When a driverless truck docks, a charger's brush presses on a fixed contact and feeds 90 A at 24 V into the battery. Design that contact; a truck has two, so 400 are needed a year.

From the contact's middle:
- The brush is 100 mm long and 10 mm high. The truck may stop 25 mm off lengthwise and 5 mm off in height.
- The contact lies in a pocket 4 mm deep in an insulating plate and must stand about 2 mm proud of it.
- M5 screws come from behind at ±60 mm lengthwise and reach 5 mm past the pocket's floor. Nothing may stand above the contact's face.
- A copper post, with a spigot 9.9 mm thick and 6 mm long, is brazed in from behind, 25 mm to one side, and carries the current away.
- The brush presses with up to 100 N. Indoors, with some dust.

The brush needs 100 + 2 x 25 = 150 mm of length and 10 + 2 x 5 = 20 mm of height. The bar is 170 x 22 mm, which leaves 10 mm spare at each end and 1 mm above and below. Its 4 mm corner radii lie outside the brush's reach.

Copper carries the current with little heat and brazes well to the post. At 6 mm thick the bar stands 2 mm out of its pocket. The narrowest section is beside the post's hole: 6 x (22 - 10) = 72 mm², so 90 A is 1.25 A/mm².

The bar is laser-cut from sheet, and the hole for the post is drilled. The two M5 holes are tapped, so the screws pull it down from behind and end 1 mm below the face. The third hole, 10 mm across, takes the spigot with 0.1 mm of play for the braze, and the spigot's end comes level with the face.

The part in FreeCAD (millimetres):

```python
"""Power contact."""

import FreeCAD as App
import Part
from FreeCAD import Vector

SIDES = (-1, 1)
CONTACT_T = 6
CONTACT_POST_X = -25
POST_SPIGOT = 10
POWER_BAR = (170, 22)
POWER_HOLES = [(s * 60, 0) for s in SIDES]


def openings(shape, points, diameter):
    for x, y in points:
        shape = shape.cut(Part.makeCylinder(diameter / 2, CONTACT_T, Vector(x, y, 0)))
    return shape


length, width = POWER_BAR
contact = Part.makeBox(length, width, CONTACT_T, Vector(-length / 2, -width / 2, 0))
corners = [
    e
    for e in contact.Edges
    if abs(e.Vertexes[0].Z - e.Vertexes[-1].Z) > CONTACT_T / 2
]
contact = contact.makeFillet(4, corners)
contact = openings(contact, POWER_HOLES, 5)
contact = openings(contact, [(CONTACT_POST_X, 0)], POST_SPIGOT)

result = contact
Part.show(result)
```
